Please design the male terminal for a six-way engine connector; at six per unit that is 300,000 a year. It carries 22.5 A rms and mates with a standard receptacle for 6.3 x 0.8 mm tabs (IEC 61210), which needs 8.2 mm of free tab.

The wire has 3.5 mm² of copper strands and is 3 mm over its insulation.

It slides from behind into a plastic cell. Datum: the rear of the cell's front wall, at the terminal's back face. The wall is 1 mm thick with a slot 6.5 x 1 mm. The cell is 7 mm wide, 4.3 high and 13.3 deep. A sprung nose, 2.3 wide and 0.8 high, rises through the back face from 1.7 to 3.6 mm behind the datum and must hold the terminal in. A rib hangs from the roof to 2.1 mm above the back face and ends 6.7 mm behind the datum; use it as a forward stop.

Tab and crimp both suit 0.8 mm brass strip, stamped, formed and tinned, with the barrels left open until the press shuts them on the wire.

The tab passes the front wall and stands 8.2 mm free. Its tip is coined 10° on both faces to enter the receptacle, and a 1.7 mm hole takes the receptacle's detent.

Behind it the body widens to 6.8 mm, more than the slot. A window of 2.6 x 2.2 mm takes the nose with 0.2 mm of play at its front. The metal beside the window is the narrowest in the current path: (6.8 - 2.6) × 0.8 = 3.4 mm², or 6.7 A/mm², close to the wire's own 6.4.

The flat body then curls into a trough, which stiffens the neck. The first barrel closes to 2.9 mm² on 3.5 of copper and is 2.9 mm high, so it meets the rib. The second grips the insulation. The end lies 13.1 mm back, inside the cell.

The model, in CadQuery:

```python
"""Terminal. It is stamped with open barrels, which the crimp press shuts on the wire."""

from math import cos, radians, sin, tan
import cadquery as cq


class Barrel:
    def __init__(self, y, length, flat, radius):
        self.y, self.length, self.flat, self.radius = y, length, flat, radius


BRASS_T = 0.8
BLADE_W, BLADE_L, BLADE_LEAD, BLADE_BEVEL, DETENT_D, DETENT_FROM_TIP = 6.3, 8.2, 1, 10, 1.7, 4.5  # IEC 61210 tab 6.3 x 0.8
BODY_W, BODY_L, TROUGH_R, TROUGH_ANGLE = 6.8, 4.8, 1.6, 150
WINDOW_W, WINDOW_L, WINDOW_Y = 2.6, 2.2, -2.6
STRANDS, GRIP, SEAM = Barrel(-6.8, 3.5, 1.2, 0.65), Barrel(-11.1, 2, 0.6, 1.25), 0.05
PLUG_WALL = 1


def both_sides(half):
    return [*half, *[(-x, y) for x, y in reversed(half)]]


BLADE_TIP, COIN = PLUG_WALL + BLADE_L, BLADE_LEAD * tan(radians(BLADE_BEVEL))
TAB_OUTLINE = [(BODY_W / 2, -BODY_L), (BODY_W / 2, BLADE_W - BODY_W), (BLADE_W / 2, 0),
               (BLADE_W / 2, BLADE_TIP - BLADE_LEAD), (BLADE_W / 2 - BLADE_LEAD, BLADE_TIP)]


def trough(workplane, angle=TROUGH_ANGLE):
    """The curved section in which the wire lies."""
    inner, outer = TROUGH_R, TROUGH_R + BRASS_T
    x, z = sin(radians(angle / 2)), cos(radians(angle / 2))
    return (
        workplane
        .moveTo(-inner * x, outer - inner * z)
        .lineTo(-outer * x, outer - outer * z)
        .threePointArc((0, 0), (outer * x, outer - outer * z))
        .lineTo(inner * x, outer - inner * z)
        .threePointArc((0, BRASS_T), (-inner * x, outer - inner * z))
        .close()
    )


def crimped(barrel):
    section = cq.Workplane("XZ", origin=(0, barrel.y, BRASS_T + barrel.radius))
    inner, outer = 2 * barrel.radius, 2 * (barrel.radius + BRASS_T)
    seam = section.box(SEAM, BODY_W, barrel.length, centered=(True, False, False))
    return (
        section
        .slot2D(barrel.flat + outer, outer)
        .slot2D(barrel.flat + inner, inner)
        .extrude(barrel.length)
        .cut(seam)
    )


terminal = (
    cq.Workplane("XY")
    .polyline(both_sides(TAB_OUTLINE)).close()
    .moveTo(0, BLADE_TIP - DETENT_FROM_TIP).circle(DETENT_D / 2)
    .moveTo(0, WINDOW_Y).rect(WINDOW_W, WINDOW_L)
    .extrude(BRASS_T)
)

# Both faces of the tip are coined
coining = (
    cq.Workplane("YZ", origin=(0, BLADE_TIP, 0))
    .polyline([(0, 0), (0, COIN), (-BLADE_LEAD, 0)]).close()
    .polyline([(0, BRASS_T), (-BLADE_LEAD, BRASS_T), (0, BRASS_T - COIN)]).close()
    .extrude(BLADE_W, both=True)
)
terminal = terminal.cut(coining)

# The flat body curls into the trough, which also links the barrels
body_end = (
    cq.Workplane("XZ", origin=(0, -BODY_L, 0))
    .polyline([(-BODY_W / 2, BRASS_T), (-BODY_W / 2, 0), (BODY_W / 2, 0), (BODY_W / 2, BRASS_T)])
    .close()
)
curl = trough(body_end.workplane(offset=-STRANDS.y - BODY_L)).loft()
link = trough(cq.Workplane("XZ", origin=(0, GRIP.y, 0))).extrude(GRIP.y - STRANDS.y + STRANDS.length)
terminal = terminal.union(curl).union(link)
for barrel in (STRANDS, GRIP):
    terminal = terminal.union(crimped(barrel))

result = terminal
```
